Solvent, methanol or ethanol, will be spilled on top of this titrator, and mains lies below. Design the deck between them, 1,000 a year. Origin at bench level under the case's middle: x right, y rearward, mm.

- Case ledge, z 128: 237 wide, y 5 to 184, with a 2 mm rim 3.3 inside its edge, and open from x -101 to 72, y 38 to 154. Screws rise at (±106,45), (-104,168), (60,168).
- Glass cell, 72 across, stands at (29,113,136). Stirring magnets turn below, tops at z 131.5; their bracket fixes at (1,113,119), (57,113,119).
- Burette seat, 43 across under a 46 mm thread that has to pass too, rises through at (-64,68); its rubber apron lies at z 139.
- Valve at (-64,127,168), with a skirt bored 42.4 that reaches 1.5 lower, screws 17.5 before and behind; its motor, 25 across, hangs below, pilot 7, M3 screws 8.5 either side.
- Hood foot, z 137: 54 wide, round ends on those two axes, but cut away before y 85 up to z 160. Its tower screws down at (-84.3,109,139), (-43.7,109,139).
- Cell post at (96,163,136): 12 mm rod, M8 stud through to the ledge, bent by 6.1 N m from the cell's holder. Its sleeve, bored 25.6, has a 3.2 mm notch facing 127° from x.

Every opening has to stand above the liquid, so the deck is one moulding with raised rims, in unfilled flame-retardant PBT. ABS would stress-crack in methanol, and the post keeps this deck under load above the mains. PBT withstands both alcohols, but shrinks by about 1.8% in the mould, where ABS shrinks by about 0.5%. The mould is cut for that: from one cut for ABS, the screw bosses at x ±106 would come out 2.8 mm too close together. The model below has the finished sizes, to which the toolmaker adds the shrinkage.

The burette opening is 48 mm, 1 mm clear of the seat's thread all round as it passes and 2.5 mm clear of the seat in place, and its rim rises 2 mm above the plinth floor. The tower's screw holes are in 2 mm pads. A 4 mm collar surrounds the post hole and carries the key for the sleeve. The valve stands on a turret 32 mm above the deck, so its motor holes are out of reach of a puddle. The other screw holes are blind.

A plinth wall surrounds the hood's foot. Two notches, 26 and 10 mm wide, drain it to the deck.

Walls are 3 mm. Under the cell that leaves 1.5 mm over the turning magnets; a thicker floor would weaken their pull on the stir bar.

Below the post a 15 mm boss reaches down to the ledge. The M8 stud then clamps a solid column, where an unsupported 3 mm plate would bend under the 6.1 N m.

The model, in CadQuery:

```python
"""Deck. Closed to spills: every hole has a raised rim, and the plinth drains through two notches"""
# Unfilled flame-retardant PBT. These are finished sizes; the mould is cut larger by the shrinkage.

from math import atan2, degrees, radians, tan
import cadquery as cq

WALL = 3
DRAFT = 1
SHUT_OFF = 3
WIDTH, DEPTH, CORNER = 240, 370, 14
SEAM_FRONT, SEAM_TILT = 19, 8
STEP_Y, STEP_LEAN, LEDGE_Z, DECK_Z = 5, 8, 128, 136
DECK_SCREWS = [(-106, 45), (106, 45), (-104, 168), (60, 168)]
BURETTE = (-64, 68)
PLINTH_R, PLINTH_Z, HOOD_Z = 31, 142, 137
HOOD_R = 27
HOOD_L = 59
DRAINS = [(-PLINTH_R, 16, 26), (0, HOOD_L + PLINTH_R, 10)]  # x and y from the burette's axis, length
TOWER_SCREW = (20.3, 41)
TOWER_PAD = 2
UPSTAND = (51.6, 48, 139)
TURRET_R = 21
TURRET_Z = 168
VALVE_SCREW_Y = 17.5
GEAR_PITCH = 17
STIR_Z = 119
STIR_SPAN = 56
CELL, POST = (29, 113), (96, 163)
POST_D = 30
POST_KEY = (3, 4)


def slope(angle):
    return tan(radians(angle))


def rod(d, z0, z1, x=0, y=0):
    return cq.Workplane(origin=(x, y, z0)).circle(d / 2).extrude(z1 - z0)


def peg(d, root, tip, x=0, y=0, draft=DRAFT):
    """A drafted boss or core, d across at its tip."""
    radii = (d / 2 + abs(tip - root) * slope(draft), d / 2)
    low, high = radii if tip > root else radii[::-1]
    return cq.Workplane(obj=cq.Solid.makeCone(low, high, abs(tip - root), cq.Vector(x, y, min(root, tip))))


def pad(w, h, r, z0, z1, x=0, y=0, taper=0):
    """A rounded rectangle, extruded from z0 to z1."""
    outline = cq.Sketch().rect(w, h).vertices().fillet(r)
    return cq.Workplane(origin=(x, y, z0)).placeSketch(outline).extrude(z1 - z0, taper=taper)


def casing(walls, z0, z1, corner, inset):
    """The block inside four leaning walls (a point and the outward normal of each), with round corners."""
    body = cq.Workplane(origin=(0, 0, z0)).box(600, 600, z1 - z0, centered=(True, True, False))
    for at, normal in walls:
        outer = cq.Workplane(cq.Plane(at, normal=normal)).workplane(offset=-inset)
        body = body.cut(outer.rect(2000, 2000).extrude(1000))
    return body.edges().filter(lambda e: abs(e.tangentAt(0.5).z) > 0.9).fillet(corner - inset)


SEAM_REAR = SEAM_FRONT + DEPTH * slope(SEAM_TILT)
VALVE = (BURETTE[0], BURETTE[1] + HOOD_L)
ARM = degrees(atan2(POST[1] - CELL[1], POST[0] - CELL[0]))


def main_walls(way):
    """The case's four walls, which the deck's sides carry on; with way = 1 they lean in by the draft as they rise."""
    t = way * slope(DRAFT)
    sides = [((s * WIDTH / 2, -DEPTH / 2, SEAM_FRONT), (s, -t * slope(SEAM_TILT), t)) for s in (-1, 1)]
    return sides + [((0, DEPTH / 2, SEAM_REAR), (0, 1, t)), ((0, -DEPTH / 2, SEAM_FRONT), (0, -1, t))]


def step_block(z0, z1, inset):
    front = ((0, STEP_Y, LEDGE_Z), (0, -1, slope(STEP_LEAN)))
    return casing(main_walls(1)[:3] + [front], z0, z1, CORNER, inset)


def stadium(r, z0, z1, taper):
    """The plan of plinth and hood: a slot with its round ends on the burette's and the valve's axes."""
    return (
        cq.Workplane(origin=(BURETTE[0], BURETTE[1] + HOOD_L / 2, z0))
        .slot2D(HOOD_L + 2 * r, 2 * r, 90)
        .extrude(z1 - z0, taper=taper)
    )


def deck_body(inset):
    low = LEDGE_Z - bool(inset)
    body = step_block(low, DECK_Z - inset, inset)
    if not inset:
        body = body.faces(">Z").edges().chamfer(2)
    body = body.union(stadium(PLINTH_R - inset, DECK_Z - inset - 1, HOOD_Z - inset if inset else PLINTH_Z, 3))
    if not inset:
        body = body.faces(">Z").edges().chamfer(1)
        body = body.cut(stadium(HOOD_R + 0.3, HOOD_Z, PLINTH_Z + 1, -2))
    return body.union(peg(2 * (TURRET_R - inset), DECK_Z - inset - 1, TURRET_Z - inset, *VALVE))  # turret for the valve


STIR_SCREWS = [(CELL[0] + s * STIR_SPAN / 2, CELL[1]) for s in (-1, 1)]
VALVE_SCREWS = [(VALVE[0], VALVE[1] + s * VALVE_SCREW_Y) for s in (-1, 1)]
GEAR_SCREWS = [(VALVE[0] + s * GEAR_PITCH / 2, VALVE[1]) for s in (-1, 1)]
TOWER_SCREWS = [(s * TOWER_SCREW[0], TOWER_SCREW[1]) for s in (-1, 1)]
TOWER_PADS = [(BURETTE[0] + x, BURETTE[1] + y) for x, y in TOWER_SCREWS]


def post_key(play):
    return pad(POST_KEY[0] + 2 * play, 4 + 8 * play, 1, -1, POST_KEY[1] + 2 * play, 0, POST_D / 2 - 1.8, taper=SHUT_OFF)


outside, bore, top = UPSTAND
deck = deck_body(0).cut(deck_body(WALL))
for x, y, long in DRAINS:
    deck = deck.cut(pad(10, long, 1, HOOD_Z, PLINTH_Z + 1, BURETTE[0] + x, BURETTE[1] + y, -SHUT_OFF))

for places, foot, end in ((DECK_SCREWS, LEDGE_Z, DECK_Z - 1), (STIR_SCREWS, STIR_Z, STIR_Z + 10)):
    for x, y in places:
        deck = deck.union(peg(6, DECK_Z - 1, foot, x, y)).cut(rod(2.3, foot, end, x, y))
for x, y in VALVE_SCREWS:
    deck = deck.union(peg(6, TURRET_Z - 1, TURRET_Z - 10, x, y)).cut(rod(2.3, TURRET_Z - 8, TURRET_Z, x, y))
for x, y in TOWER_PADS:
    deck = deck.union(peg(6, HOOD_Z - 1, HOOD_Z + TOWER_PAD, x, y)).cut(rod(3.9, LEDGE_Z, PLINTH_Z, x, y))

deck = (
    deck.union(peg(outside, HOOD_Z - 1, top, *BURETTE))
    .union(peg(15, DECK_Z - 1, LEDGE_Z, *POST))
    .union(peg(POST_D - 5, DECK_Z - 1, DECK_Z + POST_KEY[1], *POST))
    .union(post_key(0).rotate((0, 0, 0), (0, 0, 1), ARM).translate((*POST, DECK_Z)))
    .cut(peg(bore, LEDGE_Z, top, *BURETTE))
    .cut(rod(8.4, LEDGE_Z, DECK_Z, *POST))
    .cut(peg(POST_D - 9, PLINTH_Z, DECK_Z, *POST))
    .cut(rod(7.2, DECK_Z, TURRET_Z, *VALVE))
)
deck = (
    deck.copyWorkplane(cq.Workplane(origin=(0, 0, TURRET_Z)))
    .pushPoints(GEAR_SCREWS)
    .cskHole(2 * 1.7, 2 * 3.45, 90, depth=4)
)

result = deck
```
